Beside several joints of a robot arm the cable bundle must be held still, so that it twists only where it has length to do so. One small holder serves five places in each robot, which makes 5,000 a year.

Each place offers a single M4 thread in a flat boss or on a hexagon spacer, with a button head screw 7.6 mm across. The bundle is 11 to 13 mm thick and runs along the holder. It is to be strapped down with a common cable tie, under 5 mm wide, centred 36 mm from the screw. The tie must not creep along the holder as the bundle works.

Expect a few newtons of push from the bundle in any direction. Wires touch the holder, so it may have no sharp edges. Indoors, under covers.

A flat tongue does this with no bend. It is laser cut from 1.5 mm DC01, tumbled so that its edges do not cut the wires, and zinc plated.

It is 10 mm wide and 49.5 mm long, with a 4.5 mm hole at one end. Round the tie's place the width drops to 6 mm over a length of 6 mm. The tie sits in this waist and cannot creep either way.

A push of 5 N at the tie bends the tongue most at the edge of the screw head, 32 mm away: 5 × 32 / (10 × 1.5² / 6) = 43 MPa, which mild steel carries easily. The outline is symmetrical, so either face can go down at any of the five places.

The model, in build123d:

```python
"""Tie plate."""

import math
from collections import namedtuple
from build123d import *

LEAD_IN = 0.5
GATE_STUB = 3.5  # what is left of gates and risers on a face that is milled
PITCH = {2.5: 0.45, 3: 0.5, 4: 0.7, 5: 0.8, 6: 1, 8: 1, 10: 0.75}  # M8 and M10 are fine threads
CLEAR = {2.5: 2.9, 3: 3.4, 4: 4.5, 5: 5.5, 8: 9}
DRILL_POINT, MOUTH = 140, 0.3  # degrees; chamfer of a reamed hole
TAKE_UP = 3


def ring(pcd, count, start=None, centre=(0, 0)):
    """Evenly spaced places on a circle; without a start angle they straddle the first axis."""
    angles = [math.radians((180 / count if start is None else start) + 360 * k / count) for k in range(count)]
    return [(centre[0] + pcd / 2 * math.cos(a), centre[1] + pcd / 2 * math.sin(a)) for a in angles]


def polar(radius, angle, centre=(0, 0)):
    return ring(2 * radius, 1, angle, centre)[0]


def oblong(u0, v0, u1, v1, r):
    """The corner circles of a rounded rectangle."""
    return [(u0 + r, v0 + r, r), (u1 - r, v0 + r, r), (u1 - r, v1 - r, r), (u0 + r, v1 - r, r)]


CENTRE = [(0, 0)]
Facing = namedtuple("Facing", "what level stock", defaults=(GATE_STUB,))
Round = namedtuple("Round", "what d top floor spots island", defaults=(CENTRE, 0))
Seat = namedtuple("Seat", "what d top floor spots", defaults=(CENTRE,))  # bored H7 (over 100 across, finish-milled), with a lead-in
Pocket = namedtuple("Pocket", "what box r top floor")
Groove = namedtuple("Groove", "what centre radius width start end top floor")
Drilled = namedtuple("Drilled", "what d top depth spots flat", defaults=(CENTRE, False))
Reamed = namedtuple("Reamed", "what d top depth spots")
Tapped = namedtuple("Tapped", "what d top depth spots")
THIN = 1.5
TIE_REACH = 36
TIE_W = 10
SIDES = {"+X": (1, 0, 0), "-X": (-1, 0, 0), "+Y": (0, 1, 0), "-Y": (0, -1, 0), "+Z": (0, 0, 1), "-Z": (0, 0, -1)}
PLANES = {"X": Plane.YZ, "Y": Plane.XZ, "Z": Plane.XY}


def on_side(side, spot, level):
    u, v = spot
    return Vector({"X": (level, u, v), "Y": (u, level, v), "Z": (u, v, level)}[side[1]])


def arcs_round(circles, inset=0):
    """Start, middle and end of each arc of a band laid anticlockwise round circles (x, y, r)."""
    circles = [(x, y, r - inset) for x, y, r in circles]
    normals = [math.atan2(y1 - y0, x1 - x0) - math.acos((r0 - r1) / math.hypot(x1 - x0, y1 - y0))
               for (x0, y0, r0), (x1, y1, r1) in zip(circles, circles[1:] + circles[:1])]
    arcs = []
    for k, (x, y, r) in enumerate(circles):
        sweep = (normals[k] - normals[k - 1]) % math.copysign(2 * math.pi, r)
        arcs.append([polar(r, math.degrees(normals[k - 1] + share * sweep), (x, y)) for share in (0, 0.5, 1)])
    return arcs


def outline(circles, inset=0):
    """A sketch of tangent lines and arcs round the circles."""
    with BuildSketch() as sketch:
        if len(circles) == 1:
            with Locations(circles[0][:2]):
                Circle(circles[0][2] - inset)
        else:
            arcs = arcs_round(circles, inset)
            with BuildLine():
                for arc, following in zip(arcs, arcs[1:] + arcs[:1]):
                    ThreePointArc(*arc)
                    Line(arc[2], following[0])
            make_face()
    return sketch.face()


def turned(profile, blends=()):
    """A closed profile of (radius, z) revolved about z; blends: (index of a corner, radius)."""
    with BuildPart() as part:
        with BuildSketch(Plane.XZ) as section:
            with BuildLine():
                Polyline(*profile, close=True)
            make_face()
            for k, r in blends:
                fillet(section.vertices().sort_by_distance((*profile[k], 0))[0], r)
        revolve(axis=Axis.Z)
    return part.solid()


def rod(d, z0, z1, bore=0):
    return turned([(bore / 2, z0), (d / 2, z0), (d / 2, z1), (bore / 2, z1)])


def core_size(cut):
    """Diameter and depth of the drill that goes before a tap or reamer."""
    if isinstance(cut, Tapped):
        return round(cut.d - PITCH[cut.d], 1 if cut.d > 3 else 2), cut.depth + 2 * PITCH[cut.d]
    return round(cut.d - (0.2 if cut.d < 13 else 0.5), 1), cut.depth + 0.8


def hole_profile(cut):
    """Section of a round feature, with its mouth at z = 0."""
    r = cut.d / 2
    if isinstance(cut, Round):
        deep = -abs(cut.top - cut.floor)
        return [(cut.island / 2, 1), (r, 1), (r, deep), (cut.island / 2, deep)]
    if isinstance(cut, Seat):
        deep = -abs(cut.top - cut.floor)
        return [(0, 0), (r + LEAD_IN, 0), (r, -LEAD_IN), (r, deep), (0, deep)]
    point = 1 / math.tan(math.radians(DRILL_POINT / 2))
    if isinstance(cut, Drilled):
        return [(0, 0), (r, 0), (r, -cut.depth), (0, -cut.depth - (0 if cut.flat else r * point))]
    d, deep = core_size(cut)
    mouth = [(r + MOUTH, 0), (r, -MOUTH)] if isinstance(cut, Reamed) else [(r, 0)]
    return [(0, 0), *mouth, (r, -cut.depth), (d / 2, -cut.depth), (d / 2, -deep), (0, -deep - d / 2 * point)]


def groove_plan(cut):
    with BuildSketch() as plan:
        SlotArc(Edge.make_three_point_arc(*[polar(cut.radius, a, cut.centre) for a in (cut.start, (cut.start + cut.end) / 2, cut.end)]), cut.width)
    return plan.face()


def removed_by(side, cut):
    """The solids that one feature takes away."""
    if isinstance(cut, Facing):
        return [Plane(on_side(side, (0, 0), cut.level), z_dir=SIDES[side]) * rod(1000, 0, 20)]
    if isinstance(cut, (Pocket, Groove)):
        plan = outline(oblong(*cut.box, cut.r)) if isinstance(cut, Pocket) else groove_plan(cut)
        return [Solid.extrude(Pos(on_side(side, (0, 0), cut.floor)) * (PLANES[side[1]] * plan), on_side(side, (0, 0), cut.top - cut.floor))]
    tool = turned(hole_profile(cut))
    return [Plane(on_side(side, spot, cut.top), z_dir=SIDES[side]) * tool for spot in cut.spots]


def machine(cuts, frame=Pos()):
    """Takes the listed faces, seats and holes out of the part that is being built."""
    for side, features in cuts.items():
        for cut in features:
            add([frame * solid for solid in removed_by(side, cut)], mode=Mode.SUBTRACT)


def shape(corners, radius):
    """A polygon with rounded corners."""
    with BuildSketch() as sketch:
        Polygon(*corners, align=None)
        fillet(sketch.vertices(), radius)
    return sketch.face()


def pierced(face, holes=(), slots=()):
    """A flat with holes and slots along x, each given as (diameter, places)."""
    with BuildSketch() as flat:
        add(face)
        for d, spots in holes:
            with Locations(*spots):
                Circle(d / 2, mode=Mode.SUBTRACT)
        for d, spots in slots:
            with Locations(*spots):
                SlotCenterToCenter(TAKE_UP, d, mode=Mode.SUBTRACT)
    return flat.face()


def tie_flat(reach=TIE_REACH):
    """A tongue with a waist that keeps the cable tie in place."""
    wide, slim = TIE_W / 2, TIE_W / 2 - 2
    side = [(-6, -wide), (reach - 5, -wide), (reach - 3, -slim), (reach + 3, -slim), (reach + 4.5, -wide), (reach + 7.5, -wide)]
    return pierced(shape(side + [(u, -v) for u, v in side[::-1]], 1), [(CLEAR[4], CENTRE)])


flat = tie_flat()
thickness = THIN
cuts = {}

with BuildPart() as part:
    extrude(flat, thickness, dir=SIDES["+Z"])
    machine(cuts)

result = part.part
```
